- Hand lever of a coolant valve; it also works two safety devices.
- Datum: shaft axis, +y along the shut lever. It opens by turning from +y to -x.
- Shaft: square, 6.95 mm across, 8.8 long, with a 9 mm washer and screw on its end.
- Interlock pin on the +x side: flat head at x = 8 when shut, to be pushed to x = 10.5 when open.
- Locking collar: while locked it fills x = -11.5 to -14, from y = -11.6 downward, and must stop the lever within the first degrees. Released, it fills x = -13.7 to -16.2, and the lever must pass.
- A sprung button enters from the tip: 6.55 mm head, 4.85 mm shank. Its 2 mm cross pin, parallel to the shaft, slides from y = 12.3 to 7.7.
- Torque about 1 N m.
- 1,000 a year.

Cam, stop and handle all lie in one flat outline, so the lever is milled from 9 mm stainless 304. The square hole is broached and the edges are tumbled for the hand.

The bar is 16 mm wide, so its side just meets the pin at x = 8. The round heel has the same 8 mm radius but is centred 2.5 mm behind the shaft. A quarter turn brings it round to x = 10.5.

Beside the heel a tooth reaches x = -14.2. After about 5 degrees it runs into the locked collar; with the collar released it passes about 0.3 mm clear.

The tip is bored 6.7 mm for the button's head and spring, then 5 mm for its shank. In 9 mm of thickness that leaves walls of 1.15 mm. A 6.6 x 2.2 mm slot gives the cross pin its 4.6 mm of travel. The tip is 38 mm out, where 1 N m takes 26 N. Being 0.2 mm thicker than the shaft's square is long, the lever is clamped by the washer.

The model, in FreeCAD:

```python
"""Lever. Its round heel stands off centre and is the cam for the interlock pin; the tooth beside it meets the release pin's collar."""

import math

import FreeCAD as App
import Part
from FreeCAD import Vector

LEVER_T = 9
LEVER_W = 16
LEVER_L = 38
LEVER_R = 4
SQUARE = 7
CAM_LIFT = 2.5
STOP_D = 2
STOP_R = 12.3
BUTTON_TRAVEL = 4.6
STOP_W = STOP_D + 0.2
BUTTON_BORE = 5
BUTTON_ROOM = 6.7
BUTTON_SEAT = 20
HEEL, TOOTH_H, TOOTH_W, TOOTH_ROOT, TOOTH_R = -CAM_LIFT - LEVER_W / 2, 14.2, 4, 3, 6


def drilled(body, d, depth):
    """A hole from the lever's end along its length."""
    bore = Part.makeCylinder(d / 2, depth, Vector(0, LEVER_L, LEVER_T / 2), Vector(0, -1, 0))
    return body.cut(bore)


def upright_edge(body, x, y):
    """The edge through the lever's thickness at x, y."""
    middle = Vector(x, y, LEVER_T / 2)
    return min(body.Edges, key=lambda e: e.CenterOfMass.distanceToPoint(middle))


diagonal = LEVER_W / 2 * math.sqrt(0.5)

heel = Part.Arc(
    Vector(0, HEEL, 0),
    Vector(diagonal, -CAM_LIFT - diagonal, 0),
    Vector(LEVER_W / 2, -CAM_LIFT, 0),
).toShape()
sides = Part.makePolygon([
    Vector(LEVER_W / 2, -CAM_LIFT, 0),
    Vector(LEVER_W / 2, LEVER_L, 0),
    Vector(-LEVER_W / 2, LEVER_L, 0),
    Vector(-LEVER_W / 2, TOOTH_ROOT, 0),
    Vector(-TOOTH_H, HEEL + TOOTH_W, 0),
    Vector(-TOOTH_H, HEEL, 0),
    Vector(0, HEEL, 0),
])
lever = Part.Face(Part.Wire([heel] + sides.Edges)).extrude(Vector(0, 0, LEVER_T))
lever = lever.makeFillet(TOOTH_R, [upright_edge(lever, -LEVER_W / 2, TOOTH_ROOT)])
lever = lever.makeFillet(
    LEVER_R, [upright_edge(lever, x, LEVER_L) for x in (-LEVER_W / 2, LEVER_W / 2)]
)

square = Part.makeBox(SQUARE, SQUARE, LEVER_T, Vector(-SQUARE / 2, -SQUARE / 2, 0))

r = STOP_W / 2
slot_middle = STOP_R - BUTTON_TRAVEL / 2
slot_half = (BUTTON_TRAVEL + STOP_D) / 2
low, high = slot_middle - slot_half + r, slot_middle + slot_half - r
slot = Part.Wire([
    Part.LineSegment(Vector(r, low, 0), Vector(r, high, 0)).toShape(),
    Part.Arc(Vector(r, high, 0), Vector(0, high + r, 0), Vector(-r, high, 0)).toShape(),
    Part.LineSegment(Vector(-r, high, 0), Vector(-r, low, 0)).toShape(),
    Part.Arc(Vector(-r, low, 0), Vector(0, low - r, 0), Vector(r, low, 0)).toShape(),
])
slot = Part.Face(slot).extrude(Vector(0, 0, LEVER_T))

lever = lever.cut(square).cut(slot)

for d, floor in ((BUTTON_ROOM, BUTTON_SEAT), (BUTTON_BORE, 0)):
    lever = drilled(lever, d, LEVER_L - floor)

result = lever
Part.show(result)
```
